In a robot mower the cutter motor hangs in this carrier, which rises and falls 50 mm through a sealed floor. Datum: the disc's axis, and the top of the blade guard, which bolts on from below with four M4 on a 66 circle. The motor, 57 x 62 with a 22 mm spigot and four M4 on a 38 circle, stands at 6, shaft down, and sheds 9 W. A 76 mm wiper seals the outside at 37 to 42 with the carrier raised, in a 77 mm hole. Two 8 mm rods at (-39, ±39) run in bushes 10 x 20, from 95 to 115. A lead screw's nut, 10.2 across with two screws 16 apart, bears up at 95 at (-52, 0) with 200 N at most. A 6 x 3 magnet goes at (-46, 23), flush at 115. The motor's lead leaves at the top. 30,000 a year, in wet grass.

The carrier needs a round, smooth track, true bores and a way out for heat, so it is die-cast A380 and not plastic.

- **Track:** turned to 76 from just above the foot up to 92. When the cup is down, the wiper runs at 87 to 92, so it never leaves the track. Paint covers the track against wet grass; the bores are masked.
- **Wall:** 4 mm at the floor and still about 2.7 at the track's top, after draft inside and turning outside.
- **Floor:** 6 mm. It has a groove 1.6 deep for a 2 mm O-ring under the motor, and bosses above the guard's threads, so these stay blind and don't leak.
- **Ears:** they stand from 95 to 115, the bushes' full length, and are reamed. Their ends also serve as the stops of the travel. The nut bears up against its ear, so the lifting force presses on the casting and not on the screws.
- **Lead:** a notch in the rim lets it out.

The part in build123d (millimetres):

```python
"""Motor cup, drawn raised. z runs up from the ground, so the top of the blade guard lies at CUP_Z = 92."""

import math
from collections import namedtuple
from build123d import *

WALL = 3
DRAFT = 1
SHUT_OFF = 3  # the lean of an upright edge along which the mould's halves shut on each other
Screw = namedtuple("Screw", "d pilot clear boss")  # a tapping screw, and its holes in plastics; the nut's pilot holes, in aluminium, are 0.2 wider
SMALL = Screw(2.9, 2.3, 3.3, 6.2)
GLUE = 0.03
GUARD_Z = 89
GUARD_SCREW_R = 33
GUARD_THREAD = 6.2
CUP_Z, CUP_FLOOR, CUP_D, CUP_TOP, EAR_Z = GUARD_Z + WALL, 6, 76, 207, 187
MOTOR_SCREW_R = 19
MOTOR_PILOT = 22
MOTOR_GROOVE = (47.2, 52.8, 1.6)  # for an O-ring 48 x 2 under the motor: inside, outside, depth
RODS = [(-39, 39), (-39, -39)]
BUSH_D = 10
LEAD_AT = (-52, 0)
NUT_SCREWS = [(LEAD_AT[0], side * 8) for side in (1, -1)]
HOME_AT = (-46, 23)
HOME_MAGNET = (6, 3)
EARS = [*((rod, BUSH_D) for rod in RODS), (LEAD_AT, 10.5), (HOME_AT, HOME_MAGNET[0] + GLUE)]


def lean(height, draft=DRAFT):
    """How far a drafted wall moves in over that height."""
    return abs(height) * math.tan(math.radians(draft))


def polar(r, angle):
    return (r * math.cos(math.radians(angle)), r * math.sin(math.radians(angle)))


def circle_of(r, count, start=0):
    return [polar(r, start + 360 * k / count) for k in range(count)]


def rect(x0, x1, y0, y1, r=0):
    return [(x0, y0, r), (x1, y0, r), (x1, y1, r), (x0, y1, r)]


def centred(length, width, r=0, at=(0, 0)):
    return rect(at[0] - length / 2, at[0] + length / 2, at[1] - width / 2, at[1] + width / 2, r)


def outline(corners, z=0, inset=0):
    """A closed wire through corners (x, y) or (x, y, radius), counter-clockwise, moved in by inset."""
    points, arcs = [Vector(c[0], c[1], z) for c in corners], []
    for k, corner in enumerate(corners):
        come, go = (points[k] - points[k - 1]).normalized(), (points[(k + 1) % len(points)] - points[k]).normalized()
        turn = math.copysign(1, come.cross(go).Z)
        mitre = Vector(0, 0, 1).cross(come + go) / (1 + come.dot(go))
        tip, r = points[k] + mitre * inset, max(corner[2] - turn * inset, 0.3) if corner[2:] and corner[2] else 0
        reach = r * math.tan(math.acos(come.dot(go)) / 2)
        arcs.append((tip - come * reach, tip + (mitre - mitre.normalized()) * (turn * r), tip + go * reach))
    edges = []
    for (start, middle, end), following in zip(arcs, arcs[1:] + arcs[:1]):
        edges += [Edge.make_three_point_arc(start, middle, end)] if start != end else []
        edges.append(Edge.make_line(end, following[0]))
    return Wire(edges)


def prism(corners, z0, z1, draft=DRAFT, inset=0, on=Plane.XY):
    """The outline at z0, narrowing toward z1 by the draft (widening, if that is negative)."""
    return Solid.make_loft([on * outline(corners, z0, inset), on * outline(corners, z1, inset + lean(z1 - z0, draft))], ruled=True)


def pin(d, z0, z1, at=(0, 0), draft=DRAFT, on=Plane.XY):
    """A round boss or hole, d across at z0, narrowing toward z1 by the draft."""
    plane = Plane(on.from_local_coords((*at[:2], z0)), x_dir=on.x_dir, z_dir=on.z_dir * (z1 - z0))
    return Solid.make_cone(d / 2, d / 2 - lean(z1 - z0, draft), abs(z1 - z0), plane) if draft else Solid.make_cylinder(d / 2, abs(z1 - z0), plane)


def bore(d, z0, z1, at=(0, 0), on=Plane.XY):
    return pin(d, z0, z1, at, 0, on)


def section(points):
    """Half of a round piece's section, from (radius, z) points, to be revolved about Z."""
    return Face(Wire.make_polygon([(r, 0, z) for r, z in points]))


def cut(*shapes):
    add(list(shapes), mode=Mode.SUBTRACT)


def turned_away(path, to):
    """What a tool takes off between its path and the plane z = to."""
    return Solid.revolve(section([*path, (path[-1][0], to), (path[0][0], to)]), 360, Axis.Z)


def ring_of(inside, outside, z0, z1):
    return bore(outside, z0, z1).cut(bore(inside, z0, z1))


def tapped(d, pitch, mouth, depth, at):
    """A blind tapped hole going down from its mouth (up, if depth is negative): the thread, and the drill's hole and point beyond."""
    core, way = (d - pitch) / 2, math.copysign(1, depth)
    deep = mouth - depth - way * 2 * pitch
    return Pos(*at) * Solid.revolve(section([(0, mouth), (d / 2, mouth), (d / 2, mouth - depth), (core, mouth - depth), (core, deep), (0, deep - way * 0.6 * core)]), 360, Axis.Z)


def cup_notch():
    """The way for the motor's lead."""
    return prism(centred(16, 7, 0, (CUP_D / 2, 0)), EAR_Z + 1, CUP_TOP, -SHUT_OFF)


def cup_casting():
    r, floor = CUP_D / 2, CUP_Z + CUP_FLOOR
    with BuildPart() as casting:
        revolve(section([(MOTOR_PILOT / 2 + 0.1, CUP_Z), (r + 0.3, CUP_Z), (r + 1.5, CUP_TOP), (r - 2.3, CUP_TOP), (r - 4, floor), (MOTOR_PILOT / 2 + 0.3, floor)]), Axis.Z)
        for at, d in EARS:
            root = Vector(at).normalized() * (r - 1)
            add([pin(d + 6.4, CUP_TOP, EAR_Z, at), prism(rect(0, (Vector(at) - root).length, -2, 2), CUP_TOP, EAR_Z + 2, on=Plane(root, x_dir=Vector(at), z_dir=(0, 0, 1)))])
        add([pin(8, floor, floor + 6, at, 2) for at in circle_of(GUARD_SCREW_R, 4)] + [pin(7, CUP_TOP, EAR_Z, at) for at in NUT_SCREWS])
        cut(*(pin(d - 0.05, CUP_TOP, EAR_Z, at, 0.75) for at, d in EARS), *(pin(SMALL.pilot + 0.2, EAR_Z, EAR_Z + 9, at, 1.5) for at in NUT_SCREWS))
        cut(*(pin(4.5, CUP_Z, floor, at, -2) for at in circle_of(MOTOR_SCREW_R, 4, 45)), ring_of(*MOTOR_GROOVE[:2], floor - MOTOR_GROOVE[2], floor))
        cut(cup_notch())
    return casting.part


CUP_TURNED = [(CUP_D / 2 - 1.5, CUP_Z), (CUP_D / 2, CUP_Z + 2.6), (CUP_D / 2, EAR_Z - 3), (CUP_D / 2 + 2, EAR_Z - 2)]

with BuildPart() as cup:
    add(cup_casting())
    cut(turned_away(CUP_TURNED, CUP_Z - 1), *(bore(d, EAR_Z, CUP_TOP, at) for at, d in EARS))
    cut(*(tapped(4, 0.7, CUP_Z, -GUARD_THREAD, at) for at in circle_of(GUARD_SCREW_R, 4)))

result = cup.part
```
